A 14 kg camera head turns on a fixed spindle on top of an outdoor robot. Design the base that carries the spindle and closes the joint. Datum: the turning axis on the deck plate; x forward, z up, in mm.

- The plate is open within 73 mm of the axis. M8 screws come up through it at (±62, ±62) and reach 10 mm above it. It ends at x 92.
- The spindle has a 30 mm pilot and a 64 mm flange that sits at z 8, with four M6 threads on a 25 mm radius at 45°. Its cable hole is at z 26.
- The head turns above z 83. Its 95 mm collar reaches down to z 69 and runs in a 95 x 130 x 12 lip seal.
- Two 9 mm cables enter from the front through M16 x 1.5 glands at y ±17, z 30.
- A 42 x 28 mm rating plate must fit on the side.
- Braking on a ramp tips the head with about 20 Nm.
- IP55; 60 a year.

This is a pot with a flange: it has to hold the spindle upright and keep water out of an opening in the deck. Welding it would warp the seats, and milling it from solid would turn most of the block into chips. I have it investment-cast in A356 and mill only foot, spindle seat and seal seat.

The flange is 164 mm square, with its corners cut, and 10 mm thick for the M8 threads. The neck is 140 mm outside and ends at z 79, 4 mm below the head. Its wall is 6.5 mm thick, and still 5 mm round the seal.

The floor closes the deck's opening. The foot is laid in non-setting sealant and the M8 screws in threadlocker, because a bare joint and open threads would let water jets through. A pad 8 mm thick in its middle takes the spindle, held by countersunk screws from below. Tipping by 20 Nm over screws 35 mm apart puts about 280 N on each, little for M6.

A block on the front gives the gland threads about 15 mm of depth and a flat face. A pad on the side, 50 mm wide and 31 mm high, takes the rating plate. Its rounded corners and the fillet at its foot leave 44 x 29.5 mm flat for a plate of 42 x 28; a pad of just the plate's size would leave only 36 x 26.5 mm.

CAD program (CadQuery, mm):

```python
"""Pan base."""

from math import hypot
import cadquery as cq

BASE_W, BASE_CUT, BASE_T, BASE_BOLT, NECK_D, NECK_TOP = 164, 20, 10, 62, 140, 79
GLAND_X, GLAND_Y, GLAND_Z = 76, 17, 30
SPINDLE_PILOT_D = 30
SPINDLE_BOLT_R = 25
SPINDLE_PAD_D = 68
BASE_FLOOR = 8
NECK_BORE = 127
NECK_SEAL = (95, 130, 12)
CLEAR = {3: 3.4, 4: 4.5, 5: 5.5, 6: 6.6, 8: 9, 10: 11}


def drilled(part, z, d, depth):
    """A round bore on the centre line, down from z."""
    return part.cut(cq.Workplane("XY", origin=(0, 0, z)).circle(d / 2).extrude(-depth))


def floors(part, z):
    """The faces that lie at height z and look up."""
    return part.faces("+Z").filter(lambda f: abs(f.Center().z - z) < 0.01)


def octagon(x, y, cut):
    return [(cut - x, -y), (x - cut, -y), (x, cut - y), (x, y - cut), (x - cut, y), (cut - x, y), (-x, y - cut), (-x, cut - y)]


def against_neck(e):
    """Edges where the pads meet the neck, above the base plate."""
    points = [e.positionAt(t) for t in (0, 0.5, 1)]
    return all(abs(hypot(p.x, p.y) - NECK_D / 2) < 0.01 for p in points) and BASE_T + 1 < e.Center().z < GLAND_Z + 17


def base_casting():
    base = cq.Workplane("XY").polyline(octagon(BASE_W / 2, BASE_W / 2, BASE_CUT)).close().extrude(BASE_T).edges("|Z").fillet(6)
    neck = cq.Workplane("XY", origin=(0, 0, BASE_T)).circle(NECK_D / 2).extrude(NECK_TOP - BASE_T)
    gland_pad = (
        cq.Workplane("XY", origin=(40, 0, BASE_T))
        .box(GLAND_X - 40, 66, GLAND_Z + 16 - BASE_T, centered=(False, True, False))
        .edges("|Z").fillet(3)
    )
    # pad for the rating plate, with room for its own roundings
    plate_pad = (
        cq.Workplane("XY", origin=(0, 50, BASE_T))
        .box(50, NECK_D / 2 + 5 - 50, 31, centered=(True, False, False))
        .edges("|Z").fillet(3)
    )
    base = base.union(neck).union(gland_pad).union(plate_pad)
    base = base.edges().filter(against_neck).fillet(1)
    base = base.newObject(floors(base, BASE_T).val().innerWires()).edges().fillet(1.5)
    base = drilled(base, NECK_TOP, NECK_BORE, NECK_TOP - BASE_FLOOR + 1)
    base = base.union(cq.Workplane("XY").circle(SPINDLE_PAD_D / 2).extrude(BASE_FLOOR))
    return floors(base, BASE_FLOOR - 1).edges().fillet(0.8)


def make_pan_base():
    base = base_casting()
    base = drilled(base, NECK_TOP, *NECK_SEAL[1:])  # lip seal
    base = drilled(base, BASE_FLOOR, SPINDLE_PILOT_D, BASE_FLOOR)
    base = (
        base.faces("<Z").workplane(origin=(0, 0, 0))
        .rarray(2 * BASE_BOLT, 2 * BASE_BOLT, 2, 2)
        .hole(8, BASE_T)
    )
    # Clearance holes countersunk for ISO 10642 heads
    base = (
        base.faces("<Z").workplane(origin=(0, 0, 0))
        .polarArray(SPINDLE_BOLT_R, 45, 360, 4)
        .cskHole(CLEAR[6], 2 * 1.12 * 6, 90, BASE_FLOOR)
    )
    # M16 x 1.5 for cable glands
    glands = (
        cq.Workplane("YZ", origin=(GLAND_X, 0, GLAND_Z))
        .pushPoints([(-GLAND_Y, 0), (GLAND_Y, 0)])
        .circle(16 / 2)
        .extrude(-22)
    )
    return base.cut(glands)


result = make_pan_base()
```
